- Fixed beam of a linear motor stage, 1,208 mm long. Datum: middle of the bed face; x along, z up.
- Bed: M5 bolts from above at y ±46, ten per row, pitch 120; 8 mm dowels at x ±480.
- Two hardened strips, 10 high x 6 thick, pressed into the sides at z 60, faces at y ±57.525. Their seats must be true to ±0.005 mm across. Balls push each inward with about 0.9 kN, and with up to 4.9 kN in a runaway.
- Five magnet plates, 240 x 62, undersides at z 14, each with M4 screws at x 0, ±80 and y ±26.5 from its middle. A coil 67 wide passes above them.
- Ends: M5 at (y ±47, z 52), (±44, 9), (0, 9); 4 mm dowels at (±26.5, 7).
- One side: 10 mm tape at z 39, its back at y 56.5; M3 slot nuts at z 14.5 and 26.5; M4 earth screw at x 88, z 7.5.
- A table passes at z 70.
- Wall tops: M4 stop screws at x ±591, y ±46, whose 4 mm heads run into pockets in the table's ends; press-in caps, 10 mm across and 2.5 thick, over the bed bolts.
- 400 a year; long curved grooves cannot be ground.

One constant section carries nearly everything, so I extrude it in 6063-T6 and machine the bed face, wall tops, seats and holes.

- The channel is 78 mm wide and clears the coil by 5.5 mm a side.
- The balls push the walls inward, so each 18.5 mm wall has three 8 mm cells with 3 mm webs between them. One tall void would let its two skins shear.
- Bolt heads go down 9 mm holes through the cells and bear on the solid foot at z 14.
- The strips' slots are 5.975 mm deep with flat floors. Both are finish-milled in one setting, the last cut set from the measured span, which is how ±0.005 mm is held; soft aluminium would clog a grinding wheel.
- The magnet seat is milled 1 mm into the floor and 62.2 mm wide, so its shoulders line up the plates. Their M4 threads run through the solid rib between the floor's voids.
- T-slots at z 14.5 and 26.5 take slot nuts anywhere along the side.
- Top height is 68 mm, 2 mm under the table.

The model, in build123d:

```python
"""Base."""

import math
from collections import namedtuple
from build123d import *

PITCH = {2.5: 0.45, 3: 0.5, 4: 0.7, 5: 0.8, 6: 1, 8: 1, 12: 1}
CLEAR = {2.5: 2.7, 3: 3.4, 4: 4.3, 5: 5.5}
MOUTH, DRILL_POINT, REAM_STOCK = 0.3, 140, 0.2
Tapped = namedtuple("Tapped", "d depth")
Reamed = namedtuple("Reamed", "d depth")
Sunk = namedtuple("Sunk", "d head_d head_depth")
LENGTH, WIDTH = 1240, 115
STROKE = 960
SIDE = WIDTH / 2
END_T = 16
END_SCREWS = [(-47, 52), (47, 52), (-44, 9), (0, 9), (44, 9)]
END_SCREW_TAP = Tapped(5, 16)
END_DOWELS, END_DOWEL_HOLE = [(-26.5, 7), (26.5, 7)], Reamed(4, 6.5)
BASE_L, BASE_H, BASE_CHAMFER, FOOT_CHAMFER = LENGTH - 2 * END_T, 68, 2, 1
CHANNEL_W, FLOOR_T, SEAT_W, SEAT_Z = 78, 15, 62.2, 14
VOIDS, VOID_R = [(6, 22, 3.5, 10.5), (31, 39, 3.5, 10.5)], 2  # y0, y1, z0, z1
CELL_W, CELL_R, CELL_COUNT, WEB_T = 8, 3, 3, 3  # cells in each wall, on the line of its bolts; the webs between them stiffen it against the balls' push
CELL_ZS = [FLOOR_T + CELL_W / 2 + k * (CELL_W + WEB_T) for k in range(CELL_COUNT)]
SLOT_LOW, SLOT_HIGH, SLOT_MOUTH = 14.5, 26.5, 4.5
SLOT_LIP, SLOT_W, SLOT_DEPTH, PROFILE_R = 1.5, 7.4, 3.7, 0.5  # T-slots for 7 mm slot nuts
DRIP_Z, DRIP_W, DRIP_DEPTH = 48.5, 5, 3
BOLT_PITCH, BOLT_COUNT, BOLT_Y = 120, 10, 46
BOLT_HOLE = Sunk(CLEAR[5], 9, BASE_H - SEAT_Z)  # ISO 4762 M5 heads bear on the solid foot, under the cells
BOLTS = [((k - (BOLT_COUNT - 1) / 2) * BOLT_PITCH, s * BOLT_Y) for s in (-1, 1) for k in range(BOLT_COUNT)]
HOLE_CAP_D = 10
HOLE_CAP_T = 2.5
HOLE_CAP_SEAT = Sunk(BOLT_HOLE.head_d, HOLE_CAP_D, HOLE_CAP_T)
STOP_X, STOP_TAP = 591, Tapped(4, 7.5)  # these screws keep the carriage on while an end plate is off
STOPS = [(e * STOP_X, s * BOLT_Y) for e in (-1, 1) for s in (-1, 1)]
BED_DOWELS, BED_DOWEL_HOLE = [(-STROKE / 2, 0), (STROKE / 2, 0)], Reamed(8, 8)  # for ISO 2338 8 m6
GUIDE_Z = 60
RACE_H = 10
RACE_T = 6
RACE_TIGHT = 0.04
RACE_PROUD = 0.025  # a light preload, nearly all of it taken up by the spring of walls and table; under a warm table the magnets' pull keeps the balls seated
RACE_FLOOR = SIDE - RACE_T + RACE_PROUD
POLE, TRACK_POLES, TRACK_COUNT = 10, 24, 5
TRACK_L = POLE * TRACK_POLES
TRACK_XS = [(k - (TRACK_COUNT - 1) / 2) * TRACK_L for k in range(TRACK_COUNT)]
TRACK_HOLES, TRACK_TAP = [(x, s * 26.5) for s in (-1, 1) for x in (-80, 0, 80)], Tapped(4, None)
SCALE_Z = 39
SCALE_Y, SCALE_SEAT_W = SIDE - 1, 10.5  # the seat is cut with the raceway slots
BOND_X, BOND_Z, BOND_TAP = 88, 7.5, Tapped(4, 12.5)  # for the earth screw, on a patch of the base kept free of anodising
ON_FLOOR = (Align.CENTER, Align.CENTER, Align.MIN)


def pilot(hole):
    """Diameter and full depth of the drill that goes before a tap or a reamer."""
    if isinstance(hole, Tapped):
        return round(hole.d - PITCH[hole.d] + 0.001, 1 if hole.d > 3 else 2), hole.depth and hole.depth + 2 * PITCH[hole.d]
    return hole.d - REAM_STOCK, hole.depth + 1


def point_length(d):
    return d / 2 / math.tan(math.radians(DRILL_POINT / 2))


def turned(outline):
    """A solid about z from its (radius, z) outline."""
    with BuildPart(mode=Mode.PRIVATE) as part:
        with BuildSketch(Plane.XZ):
            Polygon(*outline, align=None)
        revolve(axis=Axis.Z)
    return part.part


def sink(hole, plane, places, through=None, mouth=MOUTH):
    """Cuts a hole feature into the part being built, against the plane's normal."""
    r = hole.d / 2
    if isinstance(hole, Sunk):
        outline = [(hole.head_d / 2 + mouth, 0), (hole.head_d / 2, -mouth), (hole.head_d / 2, -hole.head_depth), (r, -hole.head_depth), (r, -through), (0, -through)]
    elif hole.depth is None:
        outline = [(r + mouth, 0), (r, -mouth), (r, -through), (0, -through)]
    else:
        d, depth = pilot(hole)
        outline = [(r + mouth, 0), (r, -mouth), (r, -hole.depth), (d / 2, -hole.depth), (d / 2, -depth), (0, -depth - point_length(d))]
    cutter = turned([(0, 0), *outline])
    with Locations(*[Plane(origin=place, z_dir=plane.z_dir) for place in places]):
        add(cutter, mode=Mode.SUBTRACT)


TOP = Plane.XY
UNDER = Plane.YX
RIGHT = Plane.YZ
LEFT = Plane.ZY
FAR = Plane.ZX


def base_section(stock=0):
    """The extruded section in y and z; stock stands on the faces that are milled."""
    with BuildSketch(mode=Mode.PRIVATE) as section:
        wall = CHANNEL_W / 2
        Polygon((0, -stock), (SIDE - FOOT_CHAMFER - stock, -stock), (SIDE, FOOT_CHAMFER), (SIDE, BASE_H - BASE_CHAMFER),
                (SIDE - BASE_CHAMFER - stock, BASE_H + stock), (wall + BASE_CHAMFER + stock, BASE_H + stock), (wall, BASE_H - BASE_CHAMFER),
                (wall, FLOOR_T), (0, FLOOR_T), align=None)
        fillet([v for v in section.vertices() if (v.X, v.Y) == (wall, FLOOR_T)], VOID_R)
        for y0, y1, z0, z1 in VOIDS:
            with Locations(((y0 + y1) / 2, (z0 + z1) / 2)):
                RectangleRounded(y1 - y0, z1 - z0, VOID_R, mode=Mode.SUBTRACT)
        with Locations(*[(BOLT_Y, z) for z in CELL_ZS]):
            RectangleRounded(CELL_W, CELL_W, CELL_R, mode=Mode.SUBTRACT)
        with Locations((SIDE - SLOT_LIP - SLOT_DEPTH / 2, SLOT_LOW), (SIDE - SLOT_LIP - SLOT_DEPTH / 2, SLOT_HIGH)):
            RectangleRounded(SLOT_DEPTH, SLOT_W, PROFILE_R, mode=Mode.SUBTRACT)
        with Locations((SIDE, SLOT_LOW), (SIDE, SLOT_HIGH)):
            Rectangle(2 * SLOT_LIP + SLOT_DEPTH, SLOT_MOUTH, mode=Mode.SUBTRACT)
        with Locations((SIDE, DRIP_Z)):
            RectangleRounded(2 * DRIP_DEPTH, DRIP_W, PROFILE_R, mode=Mode.SUBTRACT)
        with Locations((SIDE, GUIDE_Z)):
            Rectangle(2 * (SIDE - RACE_FLOOR - stock), RACE_H - RACE_TIGHT - 2 * stock, mode=Mode.SUBTRACT)
        mirror(about=Plane.YZ)
    return section.sketch


with BuildPart() as base:
    extrude(Plane.YZ * base_section(), amount=BASE_L / 2, both=True)
    with Locations((0, 0, SEAT_Z)):
        Box(BASE_L, SEAT_W, FLOOR_T, align=ON_FLOOR, mode=Mode.SUBTRACT)
    with Locations((0, SCALE_Y, SCALE_Z)):
        Box(BASE_L, SCALE_SEAT_W, SCALE_SEAT_W, align=(Align.CENTER, Align.MIN, Align.CENTER), mode=Mode.SUBTRACT)
    sink(BOLT_HOLE, TOP, [(x, y, BASE_H) for x, y in BOLTS], through=BASE_H)
    sink(HOLE_CAP_SEAT, TOP, [(x, y, BASE_H) for x, y in BOLTS], through=2 * HOLE_CAP_T)
    sink(STOP_TAP, TOP, [(x, y, BASE_H) for x, y in STOPS])
    sink(TRACK_TAP, UNDER, [(at + x, y, 0) for at in TRACK_XS for x, y in TRACK_HOLES], through=SEAT_Z)
    sink(BED_DOWEL_HOLE, UNDER, [(x, y, 0) for x, y in BED_DOWELS])
    sink(BOND_TAP, FAR, [(BOND_X, SIDE, BOND_Z)])
    for end, x in ((LEFT, -BASE_L / 2), (RIGHT, BASE_L / 2)):
        sink(END_SCREW_TAP, end, [(x, y, z) for y, z in END_SCREWS])
        sink(END_DOWEL_HOLE, end, [(x, y, z) for y, z in END_DOWELS])

result = base.part
```
